The cargo frame of a small cart needs a top crossbar at its front, under the roof. The lid's hinges hang on it. Heights are from the tops of the two front posts, widths from the centre line.

- Posts: 20 mm square aluminium, centred 232 mm out, welded to this part.
- Roof skin, inner surface: 45 mm up as far as 202 mm out, 38 mm up at 222 mm, 14 mm up at 242 mm. A seal 12 mm wide fills the space between.
- Two hinge blocks, 120 mm out, are welded to its front face, from 21 to 41 mm up.
- Hinge pivots lie 14 mm ahead of that face and 34 mm up. The curved arms pass round this part at an inner radius of 51 mm.
- A sheet wall is screwed to the rear face, flush with the posts, 170 mm out.
- Someone pushing the open lid twists it with 53 Nm.
- 100 a year.

The bar has to back the hinge blocks, close the height up to the roof, and still pass inside the hinge arms. An oblong tube, 20 mm deep and 40 mm high, does all three. It ends 5 mm under the roof for the seal. Its lower rear corner, rounded by 3 mm, keeps about 4 mm from the arms.

I take 6063-T6 with 2 mm walls, which welds to the posts. A closed section is right for twist: half of 53 Nm toward each side gives about 10 MPa of shear.

The bar is 484 mm long at the bottom, to cover both posts. Cut square, its upper corners would stand through the curved roof. I saw both ends at 45°, down to 404 mm at the top, which leaves the seal room all the way round. Left open, the sawn ends have mouths 16 mm wide: the 12 mm seal has nothing to press on there, and rain can get past it through the tube. So each end has a 2 mm aluminium plate, 16 x 49 mm, filed to fit, welded in all round and dressed flush. Two 3.4 mm holes at mid height in the rear wall take tapping screws for the sheet wall. They are drilled first, and vent the tube while the plates are welded.

The part in build123d (millimetres):

```python
"""Header. The origin is the bar's centre, 20 mm above the post tops; x runs along the bar, y to the rear, z up. HEADER_Z counts from the ground."""

import math
from functools import cache
from build123d import *

CUT = Mode.SUBTRACT
TUBE_WALL = 2
TUBE_R = 3
BAR = 20
HOOP_X = 232
HEADER_Z = (676, 716)
END_T = 2  # plates that shut the sawn ends
BULKHEAD_SCREWS = (170, -170)


def outline(corners, inset=0):
    """A closed wire through corners (u, v) or (u, v, radius). Inset moves a convex outline inward."""
    points, ends, edges = [Vector(c[0], c[1]) for c in corners], [], []
    for k, corner in enumerate(corners):
        a, b = (points[k - 1] - points[k]).normalized(), (points[(k + 1) % len(points)] - points[k]).normalized()
        half, middle = math.radians(a.get_angle(b)) / 2, (a + b).normalized()
        p, r = points[k] + middle * (inset / math.sin(half)), corner[2] - inset if corner[2:] and corner[2] else 0
        ends.append((p + a * (r / math.tan(half)), p + middle * (r / math.sin(half) - r), p + b * (r / math.tan(half)), r))
    for (start, middle, end, r), following in zip(ends, ends[1:] + ends[:1]):
        if r:
            edges.append(Edge.make_three_point_arc(start, middle, end))
        if (following[0] - end).length > 1e-6:
            edges.append(Edge.make_line(end, following[0]))
    return Wire(edges)


def mirrored(half):
    """The corners of a whole outline from those on one side of its v axis."""
    return [*half, *((-c[0], *c[1:]) for c in reversed(half) if c[0])]


def box(u0, u1, v0, v1, r=0):
    return [(u0, v0, r), (u1, v0, r), (u1, v1, r), (u0, v1, r)]


def centred(w, h, r=0, u=0, v=0):
    return box(u - w / 2, u + w / 2, v - h / 2, v + h / 2, r)


def prism(corners, start, end, plane=Plane.XY, mode=Mode.ADD, inset=0):
    """Extrudes an outline on a plane between two heights above it."""
    extrude(plane.offset(start) * Face(outline(corners, inset)), end - start, dir=plane.z_dir, mode=mode)


def rounds(d, spots, start, end, plane=Plane.XY, mode=Mode.ADD):
    """Extrudes circles at spots (u, v) of a plane between two heights above it."""
    extrude([Face(Wire.make_circle(d / 2, Plane(plane.from_local_coords((u, v, start)), plane.x_dir, plane.z_dir))) for u, v in spots], end - start, dir=plane.z_dir, mode=mode)


def holes(d, spots, start, end, plane=Plane.XY):
    rounds(d, spots, start, end, plane, CUT)


SIDE = Plane.YZ  # (y, z), heights are x
FRONT = Plane.XZ  # (x, z), heights are -y


def tube(size, length, plane, height=None):
    """A square or oblong hollow section, centred on a plane and square to it."""
    prism(centred(size, height or size, TUBE_R), -length / 2, length / 2, plane)
    prism(centred(size, height or size, TUBE_R), -length / 2, length / 2, plane, CUT, TUBE_WALL)


@cache
def make_header():
    high, half = HEADER_Z[1] - HEADER_Z[0], HOOP_X + BAR / 2
    lap = TUBE_WALL / 2  # the end plates are drawn with their welds, which reach half through the walls
    top, back = high / 2 - lap, END_T * math.sqrt(2)
    with BuildPart() as header:
        tube(BAR, 2 * half, SIDE, high)
        holes(3.4, [(x, 0) for x in BULKHEAD_SCREWS], -BAR, 0, FRONT)  # they also vent the tube while the plates are welded
        for s in (1, -1):
            prism([(s * (half - lap - back), -top), (s * half, -top), (s * half, top), (s * (half - high + lap - back), top)], lap - BAR / 2, BAR / 2 - lap, FRONT)
        prism(mirrored([(half, -high / 2), (half - high, high / 2)]), -BAR, BAR, FRONT, Mode.INTERSECT)  # leaves the plates flush with the sawn ends
    return header.part


result = make_header()
```
